Design the pin that joins a therapy trainer's screen mast to its swing arm. The mast's lug is a fork, 50 mm wide outside, with two 4 mm cheeks bored 12 mm. Between them sits the arm's tongue, 39.6 mm wide, with a composite bush of 12 mm bore in each side, 6 mm deep under a 1 mm flange. All are centred on the middle of the fork.

The joint rocks slowly whenever the arm is raised or lowered. It must turn in the bushes, not in the soft aluminium cheeks. When a patient leans on the mast's handles with 800 N, the pin carries 1.6 kN.

The ends stay in sight, are wiped with disinfectant and shouldn't catch a sleeve. A technician must be able to take the pin out with hand tools. 300 a year.

The load is mild: 1.6 kN in double shear gives less than 10 MPa, even at the threaded end, and each cheek sees 17 MPa. So corrosion and the bushes choose the material. Stainless 303 needs no coating, which would wear off in the bush, and it turns easily.

To keep the pin still in the fork, I clamp it there. The shank is 49.8 mm long, 0.2 less than the fork is wide. A screw and washer in its M6 end thread can therefore draw the head and the washer against the two cheeks, and the tongue turns on the shank.

The shank measures 11.96 mm, a sliding fit in the 12 mm bores. The head is 18 mm across but only 2.5 high, with a chamfered rim, so there is little to catch. A 5 mm hexagon socket, broached 4 mm deep, holds the pin while the screw is turned. The thread is 14 mm deep.

The part in build123d (millimetres):

```python
"""Hinge pin, along z. z = 0 is the underside of the head, which lies on the fork's outer face, 25 mm from the fork's middle; the shank runs toward -z."""

from build123d import *

MAST_WIDE = 50
PIN_D = 12
PIN_HEAD, PIN_KEY = 2.5, (5, 4)  # height of the pins' heads, and their hexagon socket: across and deep
PITCH = {3: 0.5, 4: 0.7, 5: 0.8, 6: 1, 8: 1.25, 10: 1.5, 12: 1.75, 24: 1.5}
BELOW = (Align.CENTER, Align.CENTER, Align.MAX)
FLIP = Rot(180, 0, 0)


def drill(face, points, d, depth):
    """Holes into a face, against its normal."""
    with Locations(face), Locations(*points):
        Cylinder(d / 2, depth, align=BELOW, mode=Mode.SUBTRACT)


def tap(face, points, d, depth):
    """Blind threads, drilled three pitches deeper."""
    drill(face, points, d, depth)
    drill(face, points, round(d - PITCH[d] + 0.01, 1), depth + 3 * PITCH[d])


def turned(*points, mode=Mode.ADD):
    """A half section of radii and heights, revolved about z."""
    with BuildSketch(Plane.XZ) as half:
        Polygon(*points, align=None)
    revolve(half.sketch, Axis.Z, mode=mode)


def broached_socket(key, top):
    """A hexagon socket, drilled deeper for the chips."""
    across, deep = key
    drill(Pos(0, 0, top), [(0, 0)], across - 0.1, deep + 2)
    key_socket(across, top, deep)


def key_socket(across, top, deep):
    with BuildSketch(Plane.XY.offset(top)) as hexagon:
        RegularPolygon(across / 2, 6, major_radius=False)
    extrude(hexagon.sketch, -deep, mode=Mode.SUBTRACT)


length = MAST_WIDE - 0.2

r = PIN_D / 2 - 0.02
with BuildPart() as pin:
    turned((0, PIN_HEAD), (8, PIN_HEAD), (9, PIN_HEAD - 1), (9, 0), (r, 0), (r, 0.5 - length), (r - 0.5, -length), (0, -length))
    tap(Pos(0, 0, -length) * FLIP, [(0, 0)], 6, 14)
    broached_socket(PIN_KEY, PIN_HEAD)

result = pin.part
```
